Two of these bars tie the side walls of a seabed sampler together near the ground, and the deck hangs on them. Measure from the bar's middle.

- Side walls: inner faces at ±120 mm. An M6 screw comes through each, on the bar's axis, and stands 13 mm inside.
- Deck rails: 12 mm thick, with a 20.0 mm bore for the bar. Their inner faces must sit at ±59 mm, so that the deck between them is centred. Screws through the rails into the deck keep them from moving outward.

At recovery the two rails together put up to 330 N on a bar. It lives in seawater at 4,500 m, between 2 °C there and 40 °C on deck. We need 20 a year.

The bar spaces the walls and also locates the rails, so I let its own shape do both. It is turned from 26 mm acetal rod, which needs no protection from the sea.

The middle stays at 26 mm over 118 mm. Its two shoulders stop the rails at ±59, so nobody has to measure at assembly. Outside them the bar is 19.9 mm, which slides through the 20 mm bores. The faced ends set the walls 240 mm apart.

Each end has an M6 thread 15 mm deep, for the 13 mm of screw. The ends are tapped first and the steps then turned on a centre, so steps and threads share an axis.

Each rail brings 165 N about 55 mm from the wall. That is 9.1 N m on the 19.9 mm section, or 9.1 N m / 774 mm³ = 12 MPa, low for acetal.

The model, in CadQuery:

```python
"""Lower bar. Its shoulders centre the deck rails between the side plates."""

import cadquery as cq

PITCH = {2.5: 0.45, 3: 0.5, 4: 0.7, 5: 0.8, 6: 1, 10: 1.5}
LEAD_IN = 0.5
INSIDE = 120  # from the middle to each plate
BAR_D = 20
LOW_BAR_D = 26
END_THREAD = 15
RAIL_IN = 59


def turned(d, length):
    """A turned length, centred on the origin, with a lead-in on each outer corner."""
    return cq.Workplane("XY").cylinder(length, d / 2).edges("%CIRCLE").chamfer(LEAD_IN)


def tapped(body, face, d, depth):
    """Blind threads, drilled three pitches deeper."""
    return (
        body.faces(face)
        .workplane()
        .cboreHole(d - PITCH[d], d, depth, depth + 3 * PITCH[d])
    )


bar = turned(BAR_D - 0.1, 2 * INSIDE).union(turned(LOW_BAR_D, 2 * RAIL_IN))
for end in (">Z", "<Z"):
    bar = tapped(bar, end, 6, END_THREAD)

result = bar
```
